- 10,000 a year, two on each small camera drone.
- Holds down one side of a battery strap that is 15 mm wide and runs crosswise beneath the piece.
- Stands on a flat plate. Datum: the plate's top, midway between two M2 threads at y ±14.5.
- The screws come from above, with button heads 3.8 across.
- A stud's sunk head, 2.5 across where it stands 0.1 above the plate, lies under the middle, 2.5 toward the battery.
- On the outer side a sunk screw, its head 3.8 across, lies at y 0, 6 from the line of the threads. A key must reach it from above.
- Strap pull: 30 N straight up at mid-span.
- Every gram counts, and the piece is exposed in crashes.

A pull of 30 N between screws 29 mm apart gives 30 x 29 / 4 = 218 N mm if the feet are taken as hinges. The bar over the strap is 4.4 mm wide and 1.7 mm thick, less a 1 mm bevel along one top edge, so it sees about 118 MPa. That rules out plastic at this size; 7075 aluminium has a margin of about four.

The opening is 4.4 mm high. It is 17.2 mm wide just below its rounded top corners, which passes a 15 mm strap, and 19.6 mm at the plate. The feet are 1.9 mm thick and run out to y ±17, flat under the screw heads.

The half width of 2.2 mm leaves 1.9 mm to the head of the screw outside. Bevels aside, the shape is one side profile, so it is milled from the side and then drilled from above.

The part in build123d (millimetres):

```python
"""Strap bridge. It stands along y, with its bevelled side toward +x."""

import math
from build123d import *

SIDES = (1, -1)
M2_CLEAR = 2.2
BRIDGE_SCREW_Y = 14.5
BRIDGE_W, BRIDGE_FOOT_T, BRIDGE_BEVEL, BRIDGE_CORNER = 4.4, 1.9, 1, 0.7
BRIDGE_HALF = [(0, 6.1), (9.2, 6.1, 0.5), (11.1, BRIDGE_FOOT_T, 1.6), (17, BRIDGE_FOOT_T), (17, 0), (9.8, 0), (8.2, 4.4, 1.6), (0, 4.4)]  # y and z


def outline(corners):
    """A face with these corners, each rounded by its radius."""
    points = [Vector(c[0], c[1]) for c in corners]
    arcs, ends = [], []
    for k, (p, corner) in enumerate(zip(points, corners)):
        back, on = (points[k - 1] - p).normalized(), (points[(k + 1) % len(points)] - p).normalized()
        half = math.radians(back.get_angle(on)) / 2
        r = corner[2] if len(corner) > 2 else 0
        a, b = (p + way * (r / math.tan(half)) for way in (back, on))
        arcs.append(Edge.make_three_point_arc(a, p + (back + on).normalized() * (r / math.sin(half) - r), b) if r else None)
        ends.append((a, b))
    edges = []
    for k, arc in enumerate(arcs):
        following = (k + 1) % len(arcs)
        a, b = ends[k][1], ends[following][0]
        assert (b - a).dot(points[following] - points[k]) > 0, f"the radii at {corners[k]} and {corners[following]} overlap"
        edges += [arc] * bool(arc) + [Edge.make_line(a, b)]
    face = Face(Wire(edges)).clean()
    return face if face.normal_at().Z > 0 else -face


def flipped(corners, u=1, v=1):
    """The same corners, mirrored where u or v is -1."""
    return [(u * c[0], v * c[1], *c[2:]) for c in corners]


def whole(half):
    """A right half and its mirror image as one outline."""
    return [c for c in half if c[0] or len(c) > 2] + flipped([c for c in half[::-1] if c[0]], -1)


w, top, end = BRIDGE_W / 2, BRIDGE_HALF[0][1], BRIDGE_HALF[3][0]
with BuildPart() as bridge:
    extrude(Plane.YZ * outline(whole(BRIDGE_HALF)), w, both=True)
    chamfer([e for e in bridge.edges().filter_by(Axis.Z) if abs(e.center().Y) > end - 0.01], BRIDGE_CORNER)
    extrude(Plane.XZ * outline([(w, top), (w - BRIDGE_BEVEL, top), (w, top - BRIDGE_BEVEL)]), end, both=True, mode=Mode.SUBTRACT)
    with Locations(*[(0, side * BRIDGE_SCREW_Y, BRIDGE_FOOT_T) for side in SIDES]):
        Hole(M2_CLEAR / 2)

result = bridge.part
```
